- Job: cover one side of a finned motor housing, so that blower air stays between the fins along its whole length.
- Datum: the plane of the housing's two seating bands; depth is measured inward from it, height from the shaft's level.
- Seat: bands 16 mm wide at heights ±42 mm, running the housing's full 276 mm. M5 threads in them lie 88 mm either side of mid-length.
- Fins: tips stay at least 5 mm below the seat and within 89.5 mm above and below the shaft's level.
- Bolt ribs: one above and one below run the housing's full length and reach 97 mm from the shaft's level; their near flanks lie 49.5 mm below the seat.
- Air: enters at one end through ducts that reach from near the seat to 44.5 mm deep, at heights up to 87.5 mm. There is one above and one below, each about 1,000 mm² in area.
- The end piece at the air entry is 185 mm high beside it.
- Surroundings: workshop air, housing up to 120 °C.
- Quantity: 4,000 a year.

Air must be held in on three sides, so the part is a channel: a flat web on the seating bands and two legs reaching over the fins. It is laser cut from 1.5 mm DC01 and bent twice, which needs no tool of its own. Powder coating protects it.

The channel is 185 mm high outside, flush with the end piece at the air entry, and leaves 91 mm inside on either side of the shaft's level, clear of the fins. The legs reach 47.5 mm below the seat, 3 mm past the inner edge of the air ducts, so no duct blows into the open. They stop 2 mm short of the bolt ribs, which close the fourth side except for that slit. Along each leg it opens 2 x 275 = 550 mm², over half the area of an air duct, so the part as drawn does not keep the air between the fins along the whole length. To close it, a self-adhesive silicone sponge strip, 6 mm wide and 3 mm thick, must go on each bolt rib's near flank, where the leg's edge squeezes it to 2 mm; silicone bears the housing's 120 °C.

At 275 mm it is 1 mm shorter than the housing, so it clears that end piece without fitting. Four 5.5 mm holes take the M5 screws. The legs' free corners are rounded to 2 mm for the hands that fit it.

The model, in FreeCAD:

```python
"""Shroud. The web's inner face is z = 0, and the legs rise from it; x runs along the motor."""

import FreeCAD as App
import Part
from FreeCAD import Vector

HALF_H = 92.5
CORNER_R = 5
CLEAR = {3: 3.4, 4: 4.5, 5: 5.5, 8: 9, 10: 11}
BOLT_SIDE = 42
SHROUD_T, SHROUD_LEG, SHROUD_L, SHROUD_PITCH = 1.5, 49, 275, 176


def rounded_block(length, half_width, bottom, top, radius):
    """A block centred on x and y, with its two long bottom edges rounded."""
    block = Part.makeBox(length, 2 * half_width, top - bottom, Vector(-length / 2, -half_width, bottom))
    edges = [e for e in block.Edges if e.CenterOfMass.z < bottom + 0.1 and abs(e.CenterOfMass.x) < 0.1]
    return block.makeFillet(radius, edges)


QUADRANTS = ((1, 1), (-1, 1), (-1, -1), (1, -1))
SHROUD_HOLES = [(sy * BOLT_SIDE, sz * SHROUD_PITCH / 2) for sy, sz in QUADRANTS]

h, t, leg = HALF_H, SHROUD_T, SHROUD_LEG - SHROUD_T
outer = rounded_block(SHROUD_L, h, -t, leg, CORNER_R)
inner = rounded_block(SHROUD_L + 2, h - t, 0, leg + 1, CORNER_R - t)
shroud = outer.cut(inner)

# Round the free corners of the legs
tips = [e for e in shroud.Edges if e.CenterOfMass.z > leg - 0.1 and abs(e.CenterOfMass.x) > SHROUD_L / 2 - 0.1]
shroud = shroud.makeFillet(2, tips)

holes = [Part.makeCylinder(CLEAR[5] / 2, t + 2, Vector(z, y, -t - 1)) for y, z in SHROUD_HOLES]
shroud = shroud.cut(Part.makeCompound(holes))

result = shroud
Part.show(result)
```
